A drone's propeller motor must be carried on the end of a carbon tube, 100 mm in outside diameter. The datum is the back face of the motor's cup, which is 185 mm across; the tube is coaxial and ends 78 mm behind it. Six M4 screws on a circle of 193 mm come from the front, past the cup, and have to be caught here.

Between cup and tube hangs a round circuit board of 156 mm, 10 mm behind the datum, with cable loops that reach to 52 mm; its cables go on into the tube. Cooling air arrives through the cup and must get out. A cowl rests on a diameter of 202 mm, 4 mm behind the datum, with three radial M3 screws. Motor and propeller weigh up to 8 kg and react 30 N m; gusts reach 2.5 g and landings 2 g, each times 1.5. Air falls to -70 C. The need is four a year.

I need a funnel from 185 mm down to 100 mm, hollow enough for the electronics. At four a year I turn it from 7075-T6 bar; a casting would need a pattern for the same shape.

The front flange is 202 mm across and 11 mm thick, with six M4 threads and three radial M3 ones. A recess of 185.1 mm centres the cup. Behind it a 174 mm bore runs back 40 mm, which clears the board by 9 mm all round, and a cone leads down to the tube.

The socket is 56 mm long with a bore of 100.2 mm, and a lip of 96.2 mm stops the tube and lets the cables through. The bond sees 30 / 0.05 = 600 N over 17,600 mm², or 0.03 MPa. I put the aluminium outside the carbon, so the cold squeezes the joint and doesn't open it.

Walls are 2 to 3 mm. Gusts bend the socket's end hardest: 8 x 9.81 x 2.5 x 1.5 = 294 N, on a lever of about 0.13 m, makes 38 N m, only 2.4 MPa. Six vents of 18 mm let the air out.

The part in CadQuery (millimetres):

```python
"""Motor mount."""

import math
import cadquery as cq

GLUE = 0.1
PYLON = (100, 0.8)
CUP_OD = 185
FLANGE_OD = 202
TIE_CIRCLE = 193
MOUNT_FLANGE, MOUNT_ID, MOUNT_CONE, MOUNT_SOCKET, MOUNT_VENT = 8, 174, (-40, -74), (-78, -134), 18


def polar(radius, angle):
    return radius * math.cos(math.radians(angle)), radius * math.sin(math.radians(angle))


def revolved(profile):
    return cq.Workplane("XZ").polyline([*profile[0], *reversed(profile[1])]).close().revolve(360, (0, 0), (0, 1))


TIE_ANGLES = range(30, 360, 60)
COWL_ANGLES = range(0, 360, 120)
PROP_ANGLES = range(0, 360, 60)
SOCKET = PYLON[0] / 2 + GLUE
MOUNT = ([(SOCKET + 2, MOUNT_SOCKET[1]), (SOCKET + 2, MOUNT_CONE[1] - 2), (MOUNT_ID / 2 + 2, MOUNT_CONE[0] - 1), (MOUNT_ID / 2 + 2, -MOUNT_FLANGE), (FLANGE_OD / 2, -MOUNT_FLANGE), (FLANGE_OD / 2, 3)],
         [(SOCKET + 0.5, MOUNT_SOCKET[1]), (SOCKET, MOUNT_SOCKET[1] + 0.5), (SOCKET, MOUNT_SOCKET[0]), (SOCKET - 2, MOUNT_SOCKET[0]), (SOCKET - 2, MOUNT_CONE[1] - 2),
          (MOUNT_ID / 2, MOUNT_CONE[0]), (MOUNT_ID / 2, 0), (CUP_OD / 2 + 0.05, 0), (CUP_OD / 2 + 0.05, 2.5), (CUP_OD / 2 + 0.55, 3)])


def circled(radius, angles):
    return cq.Workplane("XY").pushPoints([polar(radius, angle) for angle in angles])


def radial(radius, angle, z):
    return cq.Workplane(cq.Plane(origin=(*polar(radius, angle), z), xDir=(0, 0, 1), normal=(*polar(1, angle), 0)))


part = revolved(MOUNT)
part = part.cut(circled(TIE_CIRCLE / 2, TIE_ANGLES).circle(4 / 2).extrude(2 * MOUNT_FLANGE, both=True))
for angle in COWL_ANGLES:
    part = part.cut(radial(FLANGE_OD / 2, angle, -MOUNT_FLANGE / 2).circle(3 / 2).extrude(-16))
for angle in PROP_ANGLES:  # cooling air leaves here
    part = part.cut(radial(MOUNT_ID / 2, angle, (MOUNT_CONE[0] - MOUNT_FLANGE) / 2).circle(MOUNT_VENT / 2).extrude(10 / 2, both=True))

result = part
```
